A robot vacuum's right drive wheel hangs on a trailing arm in a well of the chassis. This part closes the well from above and holds the arm in its bearings. The datum is on the floor, midway between the wheels: x forward, y to the right, z up.

- Arm pivot: x 65.5, z 53.1. The chassis holds the lower halves of a 34 mm sleeve (y 107 to 115) and a 10 mm trunnion (y 131 to 135).
- Wheel: 76 × 20 mm, y 131.5 to 151.5. With the arm up, its axle is at x 0, z 38.
- The arm swings 29 degrees down and must be stopped at both ends. A 9 mm wide lug stands up from its pivot at y 115.3 to 128.3.
- A 9 mm tension spring, 95 mm between posts, pulls the lug rearward with 47 N at y 124. Its far end needs an anchor.
- A microswitch with two 2 mm holes, 6.5 mm apart, must sense the dropped lug.
- Chassis screw posts end at z 53.1, at (−50, 117), (32, 105.5) and (94.5, 125).
- A fan case overhead leaves z 90. Further forward, from x 34 to 120 and out to y 114, the battery's well leaves only z 82.
- 4,000 a year.

The spring has to run between this part and the fan case, so the roof stays low, at 74.5 mm. Only over the tyre does it rise, in a hump to 81 mm that keeps 2.5 mm from the tread.

Half-round seats match those in the chassis, so three screws clamp the housing and trap the arm. The lug comes up through a slot from x 48.5 to 70, and the slot's ends are the arm's two stops.

The spring's anchor is a post 11 mm high. The spring pulls 6 mm above its root: 47 × 6 / 22 mm³ = 13 MPa, which is low for glass-filled nylon. With the post at y 124, in line with the lug, the spring would pass the side of the hump with only 0.2 mm to spare, and could rub on it. So the post stands 1.5 mm inboard, at y 122.5. The spring slants out from there to the lug, and clears the hump by at least 0.8 mm over the arm's whole swing. Beside the slot, a peg and a screw hole carry the switch, which is 5.8 mm thick under a screw head of 1.6 mm. On a seat level with the roof they would end at 74.5 + 5.8 + 1.6 = 81.9 mm, only 0.1 mm under the battery's well, and moulding tolerances could use that up. So the seat is sunk 0.5 mm into the roof, which is still 2 mm thick there. The screw's head ends at 81.4 mm, 0.6 mm under the well.

Seats, slot, post and wheel room come out of one injection moulding in PA6-GF30. Walls are 2.5 mm, and the hollow side is formed on the core.

The part in build123d (millimetres):

```python
"""Right wheel housing. Here y runs to the left, so the part lies at negative y."""

import math
from build123d import *

DRAFT = 1
RIB_DRAFT = 0.6
WALL = 2.5
PILOT, CLEAR, BOSS = 2.3, 3.3, 6.5  # for 2.9 thread-forming screws
SWITCH_PILOT, SWITCH_PEG = 1.5, 1.85  # a microswitch sits on one peg and one 1.9 thread-forming screw
SWITCH_PEGS = 6.5
WHEEL_D = 76
MODULE = 0.8
RING_MODULE = 1
PINION, STEP_WHEEL, RING = 12, 42, 60
STAGE = MODULE * (PINION + STEP_WHEEL) / 2
ARM = 2 * STAGE + RING_MODULE * (RING - PINION) / 2
ARM_SLOPE, ARM_DROP, ARM_Y = 13, 29, 115.3
ARM_PIVOT = (ARM * math.cos(math.radians(ARM_SLOPE)), WHEEL_D / 2 + ARM * math.sin(math.radians(ARM_SLOPE)))
LUG_HALF = 4.5
SPRING_LEVEL = 8.7
ANCHOR_X = -36
ANCHOR_INBOARD = 1.5  # the post stands this far inboard of the lug's hook, so that the spring clears the hump
SLEEVE_D = 34
TRUNNION_D = 10
WHEEL_WELL = ((-41.5, 114.3), (86, 114.3), (86, 131.6), (54, 131.6), (54, 153.6), (-41.5, 153.6))
Z_LANE_ROOF, Z_WHEEL_ROOF, DROP_SWITCH_AT = 74.5, 81, (39, 111.3)
HOUSING_SCREW_AT = ((-50, 117), (32, 105.5), (94.5, 125))


def tan(angle):
    return math.tan(math.radians(angle))


def polar(radius, angle, centre=(0, 0)):
    return centre[0] + radius * math.cos(math.radians(angle)), centre[1] + radius * math.sin(math.radians(angle))


def outline(*corners):
    """A closed sketch through corners (u, v), or (u, v, radius) where it is rounded."""
    points, runs = [Vector(c[0], c[1]) for c in corners], []
    for k, (corner, here) in enumerate(zip(corners, points)):
        if len(corner) < 3 or not corner[2]:
            runs.append([here])
            continue
        back, on = (points[k - 1] - here).normalized(), (points[(k + 1) % len(points)] - here).normalized()
        half = math.radians(back.get_angle(on)) / 2
        leg, crown = corner[2] / math.tan(half), corner[2] / math.sin(half) - corner[2]
        runs.append([here + back * leg, here + (back + on).normalized() * crown, here + on * leg])
    edges = []
    for run, following in zip(runs, runs[1:] + runs[:1]):
        if len(run) == 3:
            edges.append(Edge.make_three_point_arc(*run))
        if (run[-1] - following[0]).length > 1e-6:
            edges.append(Edge.make_line(run[-1], following[0]))
    return Face(Wire(edges))


def rect(u0, u1, v0, v1, radius=0, grow=0):
    u0, u1, v0, v1 = min(u0, u1) - grow, max(u0, u1) + grow, min(v0, v1) - grow, max(v0, v1) + grow
    radius = radius and max(radius + grow, 0.5)
    return outline((u0, v0, radius), (u1, v0, radius), (u1, v1, radius), (u0, v1, radius))


def disc(centre, diameter):
    return Face(Wire.make_circle(diameter / 2, Plane((centre[0], centre[1], 0))))


def hull(*circles):
    """The sketch that a belt round the circles (u, v, radius), counter-clockwise, encloses."""
    normals = []
    for a, b in zip(circles, circles[1:] + circles[:1]):
        heading = math.degrees(math.atan2(b[1] - a[1], b[0] - a[0]))
        normals.append(heading - math.degrees(math.acos((a[2] - b[2]) / math.dist(a[:2], b[:2]))))
    edges = []
    for k, (a, b) in enumerate(zip(circles, circles[1:] + circles[:1])):
        start, sweep = normals[k - 1], (normals[k] - normals[k - 1]) % 360
        edges.append(Edge.make_three_point_arc(*(polar(a[2], start + sweep * f, a) for f in (0, 0.5, 1))))
        edges.append(Edge.make_line(polar(a[2], normals[k], a), polar(b[2], normals[k], b)))
    return Face(Wire(edges))


def prism(sketch, start, end, draft=DRAFT, axis="z"):
    """The sketch, true at the level start, drawn out to end and narrowing by the draft. Along y it lies in x and z, along x in y and z."""
    plane, sign = {"z": (Plane.XY, 1), "y": (Plane.XZ, -1), "x": (Plane.YZ, 1)}[axis]
    base, way = plane.offset(sign * start), plane.z_dir * sign * (end - start)
    solid = Solid.extrude(sketch.moved(base.location), way)
    if draft:
        sides = [face for face in solid.faces() if abs(face.normal_at().dot(plane.z_dir)) < 0.5]
        solid = solid.draft(sides, Plane(base.origin, z_dir=way), draft)
    return solid


def single(shapes):
    solids = [s for shape in (shapes if isinstance(shapes, list) else [shapes]) for s in shape.solids()]
    return solids[0] if len(solids) == 1 else Compound(solids)


def common(shape, *others):
    for other in others:
        shape = single(shape.intersect(other))
    return shape


def many(sketches):
    return sketches if isinstance(sketches, list) else [sketches]


def cut(*solids):
    add(list(solids), mode=Mode.SUBTRACT)


def pad(sketches, root, tip, draft=DRAFT, axis="z"):
    add([prism(sketch, root, tip, draft, axis) for sketch in many(sketches)])


def pocket(sketches, mouth, floor, draft=DRAFT, axis="z"):
    cut(*[prism(sketch, mouth, floor, draft, axis) for sketch in many(sketches)])


def holes(centres, diameter, start, end, axis="z"):
    pocket([disc(centre, diameter) for centre in centres], start, end, 0, axis)


def bosses(centres, root, tip, diameter=BOSS, pilot=PILOT, axis="z", depth=0):
    """Screw bosses on a wall whose face lies at root, cored down to it, or depth further."""
    way = math.copysign(1, tip - root)
    pad([disc(centre, diameter) for centre in centres], tip, root - way * 0.5, -RIB_DRAFT, axis)
    holes(centres, pilot, tip, root - way * depth, axis)


def spots(places, *points):
    """Where points of a placed part lie in the plan."""
    return [tuple((place * Pos(*point)).position)[:2] for place in places for point in points]


SWITCH_PEG_AT, SWITCH_SCREW_AT = ((2, way * SWITCH_PEGS / 2) for way in (1, -1))


def wheel_well(grow=0, corners=WHEEL_WELL):
    ways, radii = ((-1, -1), (1, -1), (1, 1), (1, 1), (1, 1), (-1, 1)), (2, 2, 2, 0, 3, 3)
    return outline(*((x + u * grow, y + v * grow, r and r + grow) for (x, y), (u, v), r in zip(corners, ways, radii)))


def arm_journals():
    """The seats of the left arm's sleeve and trunnion, half in the chassis and half in the housing."""
    return [prism(disc(ARM_PIVOT, SLEEVE_D + 0.4), ARM_Y - 6, ARM_Y + 1, 0, "y"), prism(disc(ARM_PIVOT, TRUNNION_D + 0.3), ARM_Y + 14, ARM_Y + 21, 0, "y")]


def lug_face(lean, z):
    """Where the face of the arm's lug that leads in the way of its lean crosses a level."""
    return ARM_PIVOT[0] + (z - ARM_PIVOT[1]) * tan(lean) + math.copysign(LUG_HALF / math.cos(math.radians(lean)), lean)


Z_SWITCH = Z_LANE_ROOF - 0.5  # sunk into the roof, so that the switch's screw clears the battery's well
DROP_SWITCH = Pos(*DROP_SWITCH_AT, Z_SWITCH)  # the lug presses it as the wheel hangs free
Z_ANCHOR = Z_LANE_ROOF + 11


def housing_form(inset=0):
    low = ARM_PIVOT[1] - bool(inset)
    lanes = prism(wheel_well(WALL - 0.6 - inset), low, Z_LANE_ROOF - inset, RIB_DRAFT)
    hump = common(prism(disc((0, WHEEL_D / 2), 2 * (Z_WHEEL_ROOF - inset) - WHEEL_D), 120, 160, 0, "y"),
                  prism(rect(-30, 30, ARM_Y + 13.3 + inset, WHEEL_WELL[-1][1] + 1 - inset), Z_LANE_ROOF - inset - 1, Z_WHEEL_ROOF + 1))
    return single(lanes.fuse(hump))


def make_left_wheel_housing():
    z, (peg, screw) = ARM_PIVOT[1], spots([DROP_SWITCH], SWITCH_PEG_AT, SWITCH_SCREW_AT)
    with BuildPart() as housing:
        add(housing_form())
        pad(hull((*screw, 3.6), (*peg, 3.6)), Z_LANE_ROOF, z, -RIB_DRAFT)
        pocket(hull((*screw, 1.6), (screw[0], screw[1] + 2.5, 1.6)), Z_SWITCH - 4.5, z, -RIB_DRAFT)
        pad([hull((x, y, 4.5), (x + u, y + v, 4.5)) for (x, y), (u, v) in zip(HOUSING_SCREW_AT, ((6, 0.5), (0, 7), (-7, 0)))], z, z + WALL)
        cut(housing_form(WALL), *arm_journals())
        holes(HOUSING_SCREW_AT, CLEAR, z, z + WALL)
        # the ends of this slot stop the arm's lug
        pocket(rect(lug_face(-ARM_DROP, Z_LANE_ROOF), lug_face(0, Z_LANE_ROOF) + 0.03, ARM_Y - 0.2, ARM_Y + 13.6), Z_LANE_ROOF, Z_LANE_ROOF - WALL, 0)
        bosses([(ANCHOR_X, ARM_Y + SPRING_LEVEL - ANCHOR_INBOARD)], Z_LANE_ROOF, Z_ANCHOR, 5.9)
        # the switch's seat stops short of the slot, whose edge stops the lug
        pocket(rect(peg[0] - 4, peg[0] + 5, screw[1] - 3.75, peg[1] + 3.75), Z_LANE_ROOF, Z_SWITCH)
        pad(disc(peg, SWITCH_PEG), Z_SWITCH, Z_SWITCH + 4, 0)
        holes([screw], SWITCH_PILOT, Z_SWITCH, Z_SWITCH - 5)
    return housing.part


with BuildPart() as housing:
    add(mirror(make_left_wheel_housing(), Plane.XZ, mode=Mode.PRIVATE))

result = housing.part
```
